- Function: holds the foot of a lift-off sheet cover over a conveyor's drive.
- It stands on the top of a 40 mm wide steel beam, a tube of 3 mm wall with its corners rounded to 4 mm. Take that top as zero height, and the beam's edge as zero depth.
- The cover is 2 mm sheet, its outer face flush with the beam's edge. Its screw is M6 x 10 with a button head, 40 mm up, driven from outside.
- Nobody can reach behind the cover to hold a nut.
- The cover weighs about 10 kg and rests on the beams. Allow for all of its weight pushing sideways on one piece at the screw: 100 N.
- Wet, hosed after each shift.
- Three per machine, 90 a year.

No nut can be held behind the cover, so the thread has to be in the tab itself. A 6 mm plate gives six full turns of M6, and the 10 mm screw passes the 2 mm sheet and the whole thread.

The tab is a plain 30 x 52 mm rectangle welded upright on the beam, 2 mm in from its edge, so that the sheet lies against it. The weld runs along its back and both ends only: a bead in front would hold the sheet off. The front 2 mm of the foot lie over the beam's rounded corner, with a gap of up to 0.5 mm. The tapped hole is 40 mm up, with 12 mm of plate above its centre.

A sideways 100 N at the screw bends the foot with 4 N m. Its section modulus is 30 x 6²/6 = 180 mm³, so the stress is 22 MPa. The weld bears more: a 3 mm fillet has a throat of 2.1 mm, and along the back alone a section modulus of 30 x 2.1²/6 = 22 mm³, which makes 181 MPa. That is still under the 210 MPa at which 304 yields, and the welds at both ends relieve it.

It is laser-cut from 304, then drilled and tapped. No fold is needed, because the weld to the beam makes the angle.

The part in build123d (millimetres):

```python
"""Cover tab, drawn flat with its middle on x = y = 0: y is up, the beam's top is at y = -26, and the sheet lies against the face z = 6."""

from build123d import *

COVER_SCREW_UP = 40
COVER_TAB_H = 52
TAB_T = 6


def circles(d, points, mode=Mode.SUBTRACT):
    """Round holes in the sketch being built."""
    with Locations(*points):
        Circle(d / 2, mode=mode)


w = 30
h = COVER_TAB_H
t = TAB_T
radius = 0
d = 6
points = [(0, COVER_SCREW_UP - COVER_TAB_H / 2)]

with BuildPart() as part:
    with BuildSketch():
        RectangleRounded(w, h, radius) if radius else Rectangle(w, h)
        if d:
            circles(d, points)
    extrude(amount=t)

result = part.part
```
